Fitters open this cover to wire a gas meter outdoors, often with gloves on, and it must seal to IP65 every time it goes back. It closes the round end of an aluminium housing 95 mm across. Measured inwards from the housing's end face, there is a recess 93 mm across and 0.6 mm deep, a stop face 89.2 mm across at 2.5 mm, and an M88 x 1.5 thread from there to 17 mm. The seal is an O-ring 86 x 2. A lock screw with a 10 mm head sits 52.5 mm from the axis and backs out against the cover's rim, 1 mm off the end face. Allow 25 mm of room outside the housing. The yearly number is 3,000, for -20 to 45 °C.

A thin-walled cap with a grip all round is a casting's shape, so it is die-cast in A380; the spigot is turned and the outside powder coated.

The spigot reaches in 15 mm, and behind its relief almost six threads engage. An 89 mm collar meets the housing's stop face, so tightening harder cannot crush the seal: the O-ring is left 1.6 mm of its 2 mm. It is stretched into an 88 mm groove behind the collar, which keeps it on the cover when that comes off.

The rim is 98 mm across and overlaps the lock screw's head by 1.5 mm. It carries 36 flutes, 1.2 mm deep and open along the die's pull, for gloved hands. For a stuck cover, a slot 11 mm wide and 5 mm deep crosses the rim and takes a flat bar. The cover stands 16.5 mm out of the housing, with a dished roof 3.5 mm thick.

CAD program (build123d, mm):

```python
"""Rear cover. z = 0 is the housing's end face and z counts outwards, so the spigot lies at negative heights."""

from math import cos, radians, sin, tan
from build123d import *

GROOVE_W = 2.65
DRAFT, CORE_DRAFT, POST_DRAFT, BLEND = 2, 1.4, 3, 1.5
COVER_THREAD = 88
COLLAR_SEAT_L = 2.5
COVER_D, COVER_GAP = 98, 1
COVER_GROOVE_D, COLLAR_D = 88, 89  # the collar keeps the O-ring in its groove and is the cover's stop
COVER_SPIGOT, COVER_BORE, RELIEF_W, RELIEF_DEPTH = 15, 81, 2.65, 1.1
BAND_TOP = 17
REAR_H, REAR_EDGE = 16.5, 2.5
DISH_D, REAR_ROOF = 80, 8
SLOT_W = 11
SLOT_DEPTH = 5
FLUTES, FLUTE_PITCH, FLUTE_D, FLUTE_DEPTH, FLUTE_FOOT = 18, 9, 4.5, 1.2, 6.5  # on each side of the spanner slot
UP = (Align.CENTER, Align.CENTER, Align.MIN)


def polar(radius, angle):
    return radius * cos(radians(angle)), radius * sin(radians(angle))


def lean(length, angle):
    return length * tan(radians(angle))


FLUTE_ANGLES = [side + FLUTE_PITCH * (k - (FLUTES - 1) / 2) for side in (90, 270) for k in range(FLUTES)]


def section(*points, rounded=None):
    """Half a section about z, from (radius, height) corners; rounded maps a corner to its radius."""
    with BuildSketch(Plane.XZ, mode=Mode.PRIVATE) as half:
        with BuildLine():
            Polyline(*points, close=True)
        make_face()
        for corner, radius in (rounded or {}).items():
            fillet(half.vertices().sort_by_distance((*corner, 0))[0], radius)
    return half.sketch.face()


def on(plane, offset, places):
    return [plane.offset(offset) * Pos(place) for place in places]


def cover_grip(height):
    """The room of a cover's flutes and of its spanner slot."""
    with BuildPart(mode=Mode.PRIVATE) as grip:
        with Locations(on(Plane.XY, FLUTE_FOOT, [polar((COVER_D + FLUTE_D) / 2 - FLUTE_DEPTH, a) for a in FLUTE_ANGLES])):
            Cone(FLUTE_D / 2, FLUTE_D / 2 + lean(BAND_TOP - FLUTE_FOOT, CORE_DRAFT), BAND_TOP - FLUTE_FOOT, align=UP)
        with BuildSketch(Plane.XY.offset(height)):
            Rectangle(2 * COVER_D, SLOT_W)
        extrude(amount=-SLOT_DEPTH, taper=2 * POST_DRAFT)
    return grip.part


def cover_spigot():
    """Corners of the threaded spigot, the collar and the O-ring's groove."""
    thread, stop, flank = COVER_THREAD / 2, -COLLAR_SEAT_L, COVER_GAP - GROOVE_W
    return [(COVER_BORE / 2, -COVER_SPIGOT), (thread - 1, -COVER_SPIGOT), (thread, 1 - COVER_SPIGOT), (thread, stop - RELIEF_W),
            (thread - RELIEF_DEPTH, stop - RELIEF_W), (thread - RELIEF_DEPTH, stop), (COLLAR_D / 2, stop), (COLLAR_D / 2, flank),
            (COVER_GROOVE_D / 2, flank), (COVER_GROOVE_D / 2, COVER_GAP), (COVER_D / 2, COVER_GAP)]


REAR_RIM = COVER_D / 2 - lean(REAR_H - REAR_EDGE - COVER_GAP, CORE_DRAFT)
REAR_CORNER = (COVER_BORE / 2 - lean(COVER_SPIGOT + REAR_ROOF, DRAFT), REAR_ROOF)
DISH_CORNER = (DISH_D / 2 - 1, REAR_H - SLOT_DEPTH)
REAR_SKIN = [(REAR_RIM, REAR_H - REAR_EDGE), (REAR_RIM - REAR_EDGE, REAR_H), (DISH_D / 2 + 1, REAR_H), DISH_CORNER,
             (0, REAR_H - SLOT_DEPTH), (0, REAR_ROOF), REAR_CORNER]
spigot = cover_spigot()

with BuildPart(mode=Mode.PRIVATE) as cover:
    revolve(section(*spigot, *REAR_SKIN, rounded={REAR_CORNER: BLEND, DISH_CORNER: BLEND}), Axis.Z)
    add(cover_grip(REAR_H), mode=Mode.SUBTRACT)

result = cover.part
```
